Design the thinner of two crossed pins in a universal joint at the foot of a 40 kN actuator.

Measured from the joint's centre along the pin: a steel block holds it in a 25.01 mm bore out to 27.9 mm each way. Full-complement needle cups for a 25 mm shaft run directly on it from 34 mm, and their closed bottoms are at 52.5 mm. At the centre it passes through a 26 mm cross hole in the thicker, 35 mm pin, and so locks that pin. It is pushed in by hand, from one side, after the thicker pin and before its own cups are pressed in.

Grease arrives in the gap inside that cross hole and must get to both cup bottoms. Each cup carries 20 kN at peak. An overrun can bring 50 kN once, after which the joint is overhauled. We need thirty a year.

Needles run straight on this pin, so its surface must be hard and its core tough. I turn it from 16MnCr5, case harden it and grind it to 24.995 mm, which still slides into the block's 25.01 mm bore.

It is 104 mm long. With the pin centred, each end then stops 0.5 mm short of its cup's bottom, so the pin is never squeezed between the cups. Chamfers of 1 mm lead it through the block and into the needles.

For bending I take the cup's load at 44 mm and the block's support at the middle of its land, about 20 mm out. That gives 20 kN × 24.4 mm = 490 N m and 320 MPa. An overrun could reach 800 MPa by the same cautious sum and may leave the pin bent, which the overhaul covers.

A 3 mm hole at mid-length takes grease from the gap to a 6 mm bore along the axis, open at both ends. The bore lies where bending is least and costs under 1% of the strength.

Nothing holds the pin endways, so it can slide 0.5 mm until one end lies on its cup's bottom. A plain flat end would shut the bore there and leave that cup without grease, and grease in the other cup would press it on. So each end face has a slot right across it, 3 mm wide and 0.8 mm deep, that lets grease out to the needles even then. It is shallower than the 1 mm chamfer, so the needles' track stays whole.

CAD program (CadQuery, mm):

```python
"""Cross pin."""

import cadquery as cq

LEAD_IN = 1
YOKE_SLOT = 60
THIN_PIN_D = 25
CUP_L = 20
NEEDLE_SEAL_W = 4
JOURNAL_UNDER = 0.005
CUP_FROM = YOKE_SLOT / 2 + NEEDLE_SEAL_W
PIN_L = 2 * (CUP_FROM + CUP_L - 2)
END_SLOT_W, END_SLOT_DEPTH = 3, 0.8  # lets grease out when an end lies on its cup's bottom; shallower than the chamfer
PIN_GREASE_WAY_D = 6
THIN_PIN_INLET_D = 3

pin = (
    cq.Workplane("XY")
    .circle((THIN_PIN_D - JOURNAL_UNDER) / 2)
    .extrude(PIN_L / 2, both=True)
    .faces("<Z or >Z")
    .edges()
    .chamfer(LEAD_IN)
    .faces(">Z")
    .workplane()
    .hole(PIN_GREASE_WAY_D)
)

inlet = cq.Workplane("YZ").circle(THIN_PIN_INLET_D / 2).extrude(THIN_PIN_D / 2)

end_slots = (
    cq.Workplane("XY")
    .pushPoints([(0, 0, -PIN_L / 2), (0, 0, PIN_L / 2)])
    .box(THIN_PIN_D, END_SLOT_W, 2 * END_SLOT_DEPTH)  # half of it is outside the pin
)

result = pin.cut(inlet).cut(end_slots)
```
